Two horizontal guard rails run one above the other round the stern of an underwater vehicle. They are 31.75 mm aluminium tubes with their centres 275 mm apart, and this upright joins them. Deck hands grab the upper rail, so allow 250 N sideways on one upright and 1 kN straight down. The vehicle works in sea water to 800 m. The rails may not be drilled or cut. The yearly need is 72.

I choose 6061 tube, 22.2 mm across with a 3 mm wall. It is narrower than the rails, so a weld can run all round it. As a cantilever from its lower end, with the pull at the upper rail's centre 263 mm above, it sees 250 N × 263 mm / 772 mm³ = 85 MPa, under the 110 MPa that welded 6061 allows. The downward load adds little.

The tube is sawn to 250.3 mm, and both ends are coped on the mill with a 31.75 mm cutter. The cope is only 3.5 mm deep. It seats the middle of the end on the rail and leaves a blunt flat at either side, where the gap reaches 1 mm and the weld fills it. A full cope would end in thin points that burn away.

Both ends are sealed by their welds. At 8.1 MPa outside, the small round tube carries about 35 MPa at its bore, so it needs no drain hole.

The model, in CadQuery:

```python
"""Upper stanchion, drawn lying down: x runs up it from the lower rail's axis, and the rails run along z."""

import cadquery as cq

GUARD_D = 31.75
GUARD_WALL = 3
UPPER_GUARD, LOWER_GUARD = (0, 545), (75, 270)  # for each rail, where its foot stands along the vehicle (not used here) and the height of its centre
STANCHION_D = 22.225

length = UPPER_GUARD[1] - LOWER_GUARD[1]
coped = (0, length)

land = GUARD_D / 2 - 3.5
tube = (
    cq.Workplane("YZ")
    .workplane(offset=land)
    .circle(STANCHION_D / 2)
    .circle(STANCHION_D / 2 - GUARD_WALL)
    .extrude(length - 2 * land)
)
rails = (
    cq.Workplane("XY")
    .pushPoints([(x, 0) for x in coped])
    .circle(GUARD_D / 2)
    .extrude(GUARD_D / 2, both=True)
)

result = tube.cut(rails)
```
